- Part of the bearing unit of a slide carousel. It keeps the inner rings of two 6004 bearings apart while a nut clamps them against the spindle's shoulder.
- Spindle journal: 20 mm.
- Inner rings: 20 mm bore, 27 mm outside.
- The outer rings are held 16 mm apart by a spacer of 37 mm bore, which stands still while the spindle turns.
- Clamping force: taken as 5 kN.
- Speed: 5 rpm. The bearings are greased and shielded.
- 200 a year.

Without a sleeve, tightening the nut would draw the inner rings together and load the balls. So the sleeve is exactly as long as the outer spacer, 16 mm, and the clamping force runs from ring to ring.

The bore is 20.2 mm: it slips over the journal without touching the seats. The outside is 26.5 mm, just inside the 27 mm rings, so the sleeve bears on the rings alone and stays 5 mm clear of the standing spacer.

After 0.3 mm chamfers the end faces have about 187 mm², so 5 kN presses with 27 N/mm². That is light for C45, and steel ends won't take a dent from the hard rings as a soft metal might. It is turned from bar, parted off and blackened against rust. The length and the squareness of the ends are the only things worth measuring.

The part in CadQuery (millimetres):

```python
"""Spindle sleeve."""

import cadquery as cq

B_6004 = dict(bore=20, outside=42, width=12, ring=27)
MAIN = dict(bearing=B_6004, body=54, flange=80, spacer=16, lip=4, lip_bore=37, screw=5)


def sleeve(outside, bore, length, edge):
    return (
        cq.Workplane("XY")
        .circle(outside / 2)
        .circle(bore / 2)
        .extrude(length)
        .faces("<Z or >Z")
        .edges()
        .chamfer(edge)
    )


def sleeve_steps(housing):
    """Between the inner rings, as long as the spacer between the outer ones: the nut's force passes no ball."""
    bearing = housing["bearing"]
    return bearing["ring"] - 0.5, bearing["bore"] + 0.2, housing["spacer"]


steps = sleeve_steps(MAIN)

result = sleeve(*steps, edge=0.3)
```
